Design the worm for a valve actuator's last reduction. It drives a bronze wheel of 37 right-hand teeth, module 2, 20° pressure angle, at 18.5:1 and 45.5 mm centre distance. It turns at 10.6 rpm in grease, both ways.

Positions run along its axis from the wheel's centre plane, positive towards the motor. Two 10 × 26 × 8 ball bearings have their inner faces at −41 and +51. A 10 mm lip seal runs at −50 to −55. A driving gear with an 8 mm bore sits from 61.5 to 71.5, on a 2 × 2 × 8 key and a circlip. A hand knob sits from −57.5 to −69.5 on an 8 mm end with flats 6 mm apart, also held by a circlip.

The worst load is 2.8 N m of torque with 730 N of thrust, either way. Yearly need: 3,000.

A ratio of 18.5 on 37 teeth means two starts, and the centre distance leaves a 17 mm pitch diameter. The lead is 12.57 mm, right-hand like the wheel's teeth.

The worm and shaft are one piece of 16MnCr5, turned and threaded, then case-hardened to run against bronze. The bearing seats are ground and the flanks polished.

The thread is 21 mm over its tips and 32 mm long, with 45° ends. Its root is 12.2 mm, just above the 12 mm body, so the tool runs out freely. The side load is √(330² + 266²) = 424 N. Over the 100 mm between bearing centres it bends the shaft about 0.04 mm.

The 12 mm body also forms the bearing shoulders. They are only 1 mm high, so their edges are broken by just 0.1 mm to keep a flat land for the thrust. Both ends step down to 8 mm, so bearings, gear and knob go on from outside. Centre holes serve turning and grinding.

CAD program (CadQuery, mm):

```python
"""Worm."""

from math import pi, radians, tan
import cadquery as cq

PLAY = 0.02  # off a shaft in a slip fit
GRIP = 0.01  # on a shaft in a ball bearing, m5
GEAR_KEY = (2, 8, 1.2, 1)
WORM_MODULE = 2
WORM_D = 17
WORM_STARTS = 2
PRESSURE_ANGLE = 20
WORM_BACKLASH = 0.05
WORM_PITCH, WORM_FLANK, DEDENDUM = pi * WORM_MODULE, tan(radians(PRESSURE_ANGLE)), 1.2 * WORM_MODULE
WORM_LEAD = WORM_STARTS * WORM_PITCH
WORM_TIP_D, WORM_ROOT_D, WORM_L, WORM_BODY_D, WORM_END_D = WORM_D + 2 * WORM_MODULE, WORM_D - 2 * DEDENDUM, 32, 12, 8
WORM_ROOT_W = WORM_PITCH / 2 + WORM_BACKLASH - 2 * DEDENDUM * WORM_FLANK
WORM_BEARING = (10, 26, 8)
SHOULDER_EDGE = 0.1  # the shoulders that bear on its inner ring are only deburred
WORM_LEFT_X = -41
WORM_RIGHT_X = 51
SMALL_CLIP = (7.6, 0.8, 11)
KNOB_L = 12
KNOB_X = -57.5
KNOB_FLAT = 3
SECOND_X = 61.5
SECOND_L = 10


def side(x):
    """The plane at x; a sketch on it is in y and z."""
    return cq.Workplane("YZ", origin=(x, 0, 0))


def stepped(start, steps, edge):
    """The (radius, z) outline of lengths (diameter, end) in a row, with each outer corner chamfered."""
    points, radii = [], [0, *(d / 2 for d, _ in steps), 0]
    for (d, end), before, after in zip(steps, radii, radii[2:]):
        r = d / 2
        first, last = (min(edge, (r - other) / 2) if r - other > 0.2 else 0 for other in (before, after))
        points += [(r - first, start), (r, start + first)] if first else [(r, start)]
        points += [(r, end - last), (r - last, end)] if last else [(r, end)]
        start = end
    return points


def turned(outside):
    """A body of revolution about z within an outline given with z rising."""
    points = [*outside, (0, outside[-1][1]), (0, outside[0][1])]
    return cq.Workplane("XZ").polyline(points).close().revolve(360, (0, 0, 0), (0, 1, 0))


def ring(bore, d, length, start=0):
    return cq.Workplane("XY", origin=(0, 0, start)).circle(d / 2).circle(bore / 2).extrude(length)


def shaft_keyway(key, d, z):
    """A closed keyway on the +x side of a shaft along z."""
    return side(d / 2 - key[2]).center(0, z).slot2D(key[1], key[0], 90).extrude(key[0])


def clip_groove(clip, start):
    return ring(clip[0], clip[2], clip[1] + 0.1, start)


KNOB_CLIP_X, GEAR_CLIP_X = KNOB_X - KNOB_L - SMALL_CLIP[1] - 0.1, SECOND_X + SECOND_L
WORM_ENDS = (KNOB_CLIP_X - 1.6, GEAR_CLIP_X + 2.5)
WORM_STEPS = [(WORM_END_D - PLAY, KNOB_X), (WORM_BEARING[0] + GRIP, WORM_LEFT_X), (WORM_BODY_D, -WORM_L / 2), (WORM_TIP_D, WORM_L / 2), (WORM_BODY_D, WORM_RIGHT_X), (WORM_BEARING[0] + GRIP, SECOND_X), (WORM_END_D - PLAY, WORM_ENDS[1])]
GEAR_KEY_X, WORM_CENTRE_D = SECOND_X + SECOND_L / 2, 3


def worm_outline(steps):
    """The stepped shaft, with square shoulders for its bearings and the thread's ends run down to the body at 45 degrees."""
    body, tip = WORM_BODY_D / 2, WORM_TIP_D / 2
    run = tip - body
    seats = [p for p in stepped(WORM_ENDS[0], steps, 0.4) if p[0] < (WORM_BEARING[0] / 2 + body) / 2]
    shoulders = stepped(WORM_LEFT_X, [(WORM_BODY_D, WORM_RIGHT_X)], SHOULDER_EDGE)
    thread = [(body, -WORM_L / 2), (tip, run - WORM_L / 2), (tip, WORM_L / 2 - run), (body, WORM_L / 2)]
    return [p for p in seats if p[1] < 0] + shoulders[:2] + thread + shoulders[2:] + [p for p in seats if p[1] > 0]


# No wheel here grinds a thread, so the hardened flanks are polished
root, out = WORM_ROOT_D / 2, WORM_TIP_D / 2 + 0.2
mouth = WORM_ROOT_W / 2 + (out - root) * WORM_FLANK
turn = (
    cq.Workplane("XZ")
    .polyline([(root, -WORM_ROOT_W / 2), (out, -mouth), (out, mouth), (root, WORM_ROOT_W / 2)])
    .close()
    .sweep(cq.Wire.makeHelix(WORM_LEAD, WORM_LEAD, WORM_D / 2), isFrenet=True)
)

worm = turned(worm_outline(WORM_STEPS))
for k in range(-4, 4):  # one turn of each start in turn
    worm = worm.cut(turn.translate((0, 0, k * WORM_PITCH)))
worm = (
    worm.cut(clip_groove(SMALL_CLIP, KNOB_CLIP_X))
    .cut(clip_groove(SMALL_CLIP, GEAR_CLIP_X))
    .cut(shaft_keyway(GEAR_KEY, WORM_END_D, GEAR_KEY_X))
)
for s in (-1, 1):
    flat = (
        side(s * KNOB_FLAT)
        .center(0, (WORM_ENDS[0] + KNOB_X) / 2)
        .rect(2 * WORM_END_D, KNOB_X - WORM_ENDS[0])
        .extrude(s * WORM_END_D)
    )
    worm = worm.cut(flat)
for z, inward in zip(WORM_ENDS, (1, -1)):  # centre holes
    centre = cq.Solid.makeCone(
        WORM_CENTRE_D / 2, 0, WORM_CENTRE_D / 2 / tan(radians(30)), cq.Vector(0, 0, z), cq.Vector(0, 0, inward)
    )
    worm = worm.cut(cq.Workplane(obj=centre))

result = worm
```
